- Carries the magnet rotor of a robot's elbow motor on the motor shaft.
- Datum: front face of the shaft's collar, z = 0; +z toward the front bearing.
- Shaft: hollow steel, 23 mm bore. Ground seat 34.08 mm across from z = 0 to 26; the collar behind it is 37.1 mm across and 2 mm thick.
- Rotor: steel ring with magnets, 51 mm bore, 27 mm long, 191 g. It is bonded on, and its rear end belongs at z = 0.
- Fixed parts begin at z = 26.8 in front, within a radius of 24 mm, and at z = -3.5 behind.
- 2 Nm at peak, 3,000 rpm, many starts and reversals.
- Runs up to 80 K warmer than the workshop.
- One in each arm: 500 a year.

The hub fills the step from a 34 mm shaft to a 51 mm rotor, and it starts and stops all day, so it should be light and run true. It is turned from 6061-T6.

It is bored 34.00 mm and shrunk on the 34.08 mm seat. When 80 K warmer, aluminium outgrows steel by 12 × 10⁻⁶ × 34 × 80 = 0.033 mm, which leaves 0.047 mm of grip. That needs no key for 2 Nm.

Only the rear 12 mm grips the shaft. In front of it the hub is a 3 mm skirt under the rotor, which saves about 25 g. The outside is 50.9 mm; shrinking swells it by about 0.06 mm over the web, and a thin gap is left for adhesive.

A rim, 53.9 mm across and 2 mm thick, stops the rotor at z = 0. It is recessed inside, so that the hub seats on the shaft's collar.

CAD program (CadQuery, mm):

```python
"""Rotor hub 25. Here z runs toward the rear, and the front face of the shaft's collar lies at z = 108.3: the brief's z is 108.3 less this one."""

import cadquery as cq

PLAY = 0.02
HUB_OVER = 0.04
HUB_SWELL = 0.03  # by which shrinking it on the shaft widens the hub's radius under the rotor
LEAD_IN = 0.4
BEARING_Z = 12.5
HUB_WEB, HUB_RIM = 12, 3

bearing_width, sensor = 13, 8
spline_width, cup_depth = 10, 21.8
stack, stack_gap, rotor_bore = 23, 18, 51
journal = 30

drum_r = journal / 2 + 2 + HUB_OVER
sensor_z = BEARING_Z + bearing_width
cup_z = sensor_z + sensor
spline_z = cup_z + cup_depth
plate_z = spline_z + spline_width
stack_z = plate_z + stack_gap
collar_z = stack_z + stack + 2


def chamfered(section):
    """A half section (r, z), anticlockwise, with a lead-in on each square outside corner."""
    points = [cq.Vector(*p) for p in section]
    out = []
    for a, b, c in zip(points[-1:] + points, points, points[1:] + points[:1]):
        u, v = (b - a).normalized(), (c - b).normalized()
        square = u.cross(v).z > 0.99 and b.x > 0 and min((b - a).Length, (c - b).Length) > 2 * LEAD_IN + 0.15
        out += [b - u * LEAD_IN, b + v * LEAD_IN] if square else [b]
    return [(round(p.x, 3), round(p.y, 3)) for p in out]


def turned(section):
    """The solid that a half section (r, z) sweeps round z."""
    return cq.Workplane("XZ").polyline(section).close().revolve(360, (0, 0, 0), (0, 1, 0))


def rotor_hub_section():
    bore, drum, front, web = drum_r - HUB_OVER, rotor_bore / 2 - PLAY - HUB_SWELL, stack_z - 1, collar_z - HUB_WEB
    return chamfered([(bore, web), (drum - HUB_RIM, web), (drum - HUB_RIM, front), (drum, front), (drum, collar_z), (drum + 1.5, collar_z),
                      (drum + 1.5, collar_z + 2), (bore + 2, collar_z + 2), (bore + 2, collar_z), (bore, collar_z)])


result = turned(rotor_hub_section())
```
